It closes a robot's wheel gearbox, which swings as the suspension arm, and must fit left and right cases that mirror each other (datum: motor face at z 0 on the motor axis, x toward the wheel axle). The case has a rebate from z 19 to 21 with end radii of 16 about x 0 and 55.2, and takes 2.6 mm screws at (−12.6, 0) and (30, ±12.6); inside, a pinion ends at z 8 on the motor axis, and gears at x 12, 24 and 36 end at z 9.5, 13 and 18.5 on 2 mm pins that end at z 19, 19.5 and 21.5. At x 55.2 it holds a bush of 10 mm diameter, z 18.7 to 22.7, loaded with up to 33 N, below a wheel hub at z 25, and on the motor axis it turns in an 8.3 mm bearing in a wall from z 24 to 26, with up to 20 N; 200,000 a year.

Since this cover positions a loaded bush and a pivot, stiffness decides the material: nylon with 30% glass, injection moulded. Everything lies symmetrically about the line from motor to axle, so one mould serves both sides.

The plate is 2 mm thick and sits in the rebate with 0.15 mm all round. Posts reach down to 0.2 mm above each gear and hold the pins' ends. The third pin reaches 0.5 mm past the plate's outer face, so a small boss outside covers it. A cross-shaped post stops 0.3 mm above the pinion, which therefore cannot creep off its shaft.

The bush is pressed into a 13.8 mm boss that ends at z 24.5, clear of the hub. The trunnion is 8 mm across and hollow, to keep its wall at 1.8 mm. With 20 N at its tip, 3.3 mm from the boss, it sees 66 N mm / 46 mm³ = 1.4 MPa.

The part in build123d (millimetres):

```python
"""Gear cover."""

import math
from build123d import *

WALL = 2
DRAFT = 0.6
CLEAR = 2.9
FINE = 0.5
COARSE = 0.8
PINION_T = 12
WHEEL_T = 36
LAST_PINION_T = 14
AXLE_GEAR_T = 34
GEAR_FACE, GEAR_STEP, LAST_FACE, PIN_D, PINION_Z = 3, 3.5, 5, 2, 2.5
SHAFT_END = 7
STAGE = FINE * (PINION_T + WHEEL_T) / 2
GEAR_Z = [PINION_Z + 0.5 + k * GEAR_STEP for k in range(4)]
ARM = 3 * STAGE + COARSE * (LAST_PINION_T + AXLE_GEAR_T) / 2
CASE_Y = 83
CASE_R = 17
CASE_DEPTH = 21
CASE_SCREWS, CASE_PINS, CASE_PIN_L = [(-12.6, 0), (30, 12.6), (30, -12.6)], (1, 1.5, 3.5), 18
JOURNAL = 7
BUSH_D = 10
BUSH_L = 4
HEX_Z = 25
BUSH_Z = (GEAR_Z[3] - 0.2 - BUSH_L, GEAR_Z[3] + LAST_FACE + 0.2)
TRUNNION_D = 8
WELL_MID = 107


def polar(r, angle):
    return r * math.cos(math.radians(angle)), r * math.sin(math.radians(angle))


def outline(*corners, r=0):
    """A polygon; a corner's third number, or else r, rounds it."""
    with BuildSketch() as sketch:
        Polygon(*[c[:2] for c in corners], align=None)
        for c in corners:
            if radius := (c[2] if len(c) > 2 else r):
                fillet(sketch.vertices().sort_by_distance((c[0], c[1], 0))[0], radius)
    face = sketch.face()
    return face if face.normal_at().Z > 0 else -face


def rect(x0, x1, y0, y1, r=0):
    return outline((x0, y0), (x1, y0), (x1, y1), (x0, y1), r=r)


def centred(length, width, x=0, y=0, r=0):
    return rect(x - length / 2, x + length / 2, y - width / 2, y + width / 2, r)


def disc(d, x=0, y=0):
    return Face(Wire.make_circle(d / 2, Plane((x, y, 0))))


def discs(d, places):
    return [disc(d, *place) for place in places]


def lobe(r0, length, r1):
    """Two circles on the x axis, and the tangents between them."""
    angle = math.degrees(math.acos((r0 - r1) / length))
    (ax, ay), (bx, by) = polar(r0, angle), polar(r1, angle)
    with BuildSketch() as sketch:
        with BuildLine():
            ThreePointArc((ax, ay), (-r0, 0), (ax, -ay))
            Line((ax, -ay), (length + bx, -by))
            ThreePointArc((length + bx, -by), (length + r1, 0), (length + bx, by))
            Line((length + bx, by), (ax, ay))
        make_face()
    return sketch.face()


def prism(face, z0, z1, angle=DRAFT):
    """The sketch lies at z0 and narrows by the draft toward z1."""
    solid = Solid.extrude(face.face().moved(Pos(0, 0, z0)), (0, 0, z1 - z0))
    walls = [f for f in solid.faces() if abs(f.normal_at().Z) < 0.01]
    return solid.draft(walls, Plane((0, 0, z0), z_dir=(0, 0, z1 - z0)), angle) if angle else solid


def pad(faces, z0, z1, angle=DRAFT, on=Plane.XY, mode=Mode.ADD):
    """Extrudes one sketch or several, with draft, in the piece that is being built."""
    add([on.location * prism(f, z0, z1, angle) for f in (faces if isinstance(faces, list) else [faces])], mode=mode)


def pocket(faces, z0, z1, angle=DRAFT, on=Plane.XY):
    pad(faces, z0, z1, angle, on, Mode.SUBTRACT)


def bore(d, places, z0, z1, on=Plane.XY):
    pocket(discs(d, places), z0, z1, 0, on)


def seat(d, x, z0, z1, lead=0.8):
    """A press seat without draft, and its lead-in at z0."""
    way = math.copysign(lead, z1 - z0)
    add(Pos(x, 0) * turned((0, z0), (d / 2 + lead / 2, z0), (d / 2, z0 + way), (d / 2, z1), (0, z1)), mode=Mode.SUBTRACT)


def turned(*corners, start=0, arc=360):
    """A solid of revolution about z, from its section in (radius, height)."""
    return Solid.revolve(Rot(0, 0, start) * Plane.XZ.location * outline(*corners), arc, Axis.Z)


def cover_plate(r0, length, r1, depth, screws, tops, pin_ends):
    """A lid whose posts shut in the pinion, the gears and their pins."""
    pad(lobe(r0 - 1.15, length, r1 - 1.15), depth - WALL, depth, 0)
    bore(CLEAR, screws, depth - WALL, depth)
    pad([centred(4.4, 1.4), centred(1.4, 4.4)], depth - 1, SHAFT_END + 1.3)
    for k, (top, end) in enumerate(zip(tops, pin_ends)):
        pad(disc(4.6, (k + 1) * STAGE), depth - 1, top + 0.2)
        if end > depth - 1:
            pad(disc(4.6, (k + 1) * STAGE), depth, end + 1)
        pocket(disc(PIN_D + 0.06, (k + 1) * STAGE), end + 0.1, top, -DRAFT)


end = WELL_MID - CASE_Y
with BuildPart() as cover:
    cover_plate(CASE_R, ARM, CASE_R, CASE_DEPTH, CASE_SCREWS, [GEAR_Z[1] + GEAR_FACE, GEAR_Z[2] + GEAR_FACE, GEAR_Z[3] + LAST_FACE], [z + CASE_PIN_L for z in CASE_PINS])
    pad(disc(TRUNNION_D + 4), CASE_DEPTH, end - 0.3)
    pad(disc(TRUNNION_D), CASE_DEPTH, end + 3, 0)
    chamfer(cover.faces().sort_by(Axis.Z)[-1].edges(), 0.5)
    pocket(disc(TRUNNION_D - 3.6), end + 3, CASE_DEPTH)
    pad(disc(BUSH_D + 3.8, ARM), CASE_DEPTH, HEX_Z - 0.5)
    seat(BUSH_D - 0.05, ARM, CASE_DEPTH - WALL, BUSH_Z[1] + BUSH_L)
    bore(JOURNAL + 0.6, [(ARM, 0)], CASE_DEPTH, HEX_Z)

result = cover.part
```
